Design the guide and stop for the upper end of a swing-up outdoor fuse. It steers the fuse's arm to the middle, stops it, and gives a load-break tool an anchor on either side.

- It is fixed under the flat toe of a steel plate 32 mm wide. Distances are outward from the toe's edge.
- The arm is 26 mm wide. Its nose is 13 mm wide at the front and reaches full width 3.8 mm behind.
- The arm must stop with its front at 3 mm, and have no more than about 1 mm of play on each side when home.
- It may arrive up to 9 mm off centre.
- Each anchor is an open hook with at least 20 mm of room inside. The tool may pull it outward with 200 N.
- It stands in rain for 30 years.
- 20,000 a year.

Stop, funnel and two anchors can all be one line in space, so the part is a single bent rod of 7.94 mm S355. There is one weld, at the middle, and the rod is galvanised afterwards.

The middle is a straight bar that stops the arm. At each end the rod turns outward on an 8 mm inside radius, about its own diameter, and the bevelled nose beds between these bends. The throat there is 28 mm wide, 1 mm more than the arm on each side. The legs then splay by 20° and stand 45 mm apart at their ends, which catches an arm 9 mm off centre.

Each leg ends in an upward curl of 118° with 30 mm of room inside. It turns back past the vertical, so a tool that pulls outward stays in.

A 200 N pull on one hook acts about 32 mm from the end of the straight bar: 6,400 N mm / 49 mm³ = 130 MPa, with bending and twist taken together. The tips are chamfered.

CAD program (OpenSCAD, mm):

```openscad
// Hooks. The origin is the middle of the stop bar's axis, 1 mm inward of the toe's edge; x runs outward, z up.
// The legs lie flat here; welded to the toe, they rise outward by 9 degrees.

$fn = 96;

HOOK_D = 7.94;
HOOK_HALF = 6.5;
HOOK_CORNER = 12;  // with HOOK_HALF, closes the throat to 28 round the arm
HOOK_SPLAY = 20;
HOOK_LEG = 25;
HOOK_R = 19;
HOOK_CURL = 118;
HOOK_TIP = 4;
TIP_CHAMFER = 1.5;
eps = 0.01;

// A bend of the rod about z, starting on +x.
module bend(r, angle) {
    rotate_extrude(angle = angle)
        translate([r, 0])
            circle(d = HOOK_D);
}

// The straight end of the rod, along +z, with its rim chamfered.
module tip() {
    r = HOOK_D / 2;
    rotate_extrude()
        polygon([
            [0, -eps],
            [r, -eps],
            [r, HOOK_TIP - TIP_CHAMFER],
            [r - TIP_CHAMFER, HOOK_TIP],
            [0, HOOK_TIP]
        ]);
}

// One hook, from the end of the stop bar.
module hook() {
    translate([HOOK_CORNER, HOOK_HALF, 0]) {
        // corner
        rotate(90 + HOOK_SPLAY)
            bend(HOOK_CORNER, 90 - HOOK_SPLAY);

        rotate(HOOK_SPLAY) translate([0, HOOK_CORNER, 0]) {
            // reach
            translate([-eps, 0, 0])
                rotate([0, 90, 0])
                    cylinder(d = HOOK_D, h = HOOK_LEG + 2 * eps);

            // curl
            translate([HOOK_LEG, 0, HOOK_R]) rotate([90, 0, 0]) {
                rotate(-90)
                    bend(HOOK_R, HOOK_CURL);
                rotate(HOOK_CURL - 90)
                    translate([HOOK_R, 0, 0])
                        rotate([-90, 0, 0])
                            tip();
            }
        }
    }
}

union() {
    // stop bar
    rotate([90, 0, 0])
        cylinder(d = HOOK_D, h = 2 * (HOOK_HALF + eps), center = true);

    hook();
    mirror([0, 1, 0]) hook();
}
```
